In a bottle conveyor, ten parallel rails carry five flat-top chains, two rails to a chain. Measured along the bed from the drive shaft's axis, six 20 mm cross bars support each rail at 162, 980, 1,838, 2,645, 3,250 and 3,760 mm; their axes lie 16 mm below the rail's. A plastic wear cap with a 12 mm round bore snaps over the rail. It lies against a stop at 75 mm, is 3,685 mm long when cold, and grows up to 15 mm toward the tail. Bottles and chain load each rail with about 30 N/m. Wheels of 68 mm radius turn at both ends of the bed, on axes 3,845 mm apart and 56 mm below the rail's axis. Wet bottles drip on it. 400 rails are needed a year.

The cap's bore asks for a round 12 mm outside, and the drips for stainless. I take 304 tube with a 1.5 mm wall, sawn to length and welded to the cross bars, so the rail needs no holes and the cap can snap on anywhere.

The longest span is 858 mm. At 30 N/m a simply supported tube sees 2.8 N m, which is 24 MPa on its section modulus of 116 mm³. Welded and continuous over its supports it sags about 0.3 mm, which the chain does not notice.

The length is 3,700 mm: the cold cap plus its 15 mm of growth, so the warm cap is still backed to its end. The rail then reaches 15 mm past the last cross bar and clears the wheels' rims at both ends.

The model, in build123d:

```python
"""Chain rail, along x from its tail end at 0 toward the drive.

RAIL_X counts from a plane 60 mm beyond the drive shaft's axis, negative toward the tail: -135 lies 75 mm from that axis.
"""

from build123d import *

RAIL_X = (-3835, -135)
RAIL_D = 12
RAIL_WALL = 1.5
FAR = (0, 1, 0)
FORE = (1, 0, 0)
STANDING = (Align.CENTER, Align.CENTER, Align.MIN)


def seat(x, y, z, way):
    """A place whose z axis points that way."""
    return Location(Plane((x, y, z), x_dir=FAR if way[0] else FORE, z_dir=way))


def bosses(d, length, way, *starts, mode=Mode.ADD):
    with Locations(*(seat(*p, way) for p in starts)):
        Cylinder(d / 2, length, align=STANDING, mode=mode)


def holes(d, depth, way, *starts):
    bosses(d, depth, way, *starts, mode=Mode.SUBTRACT)


with BuildPart() as rail:
    bosses(RAIL_D, RAIL_X[1] - RAIL_X[0], FORE, (0, 0, 0))
    holes(RAIL_D - 2 * RAIL_WALL, RAIL_X[1] - RAIL_X[0], FORE, (0, 0, 0))

result = rail.part
```
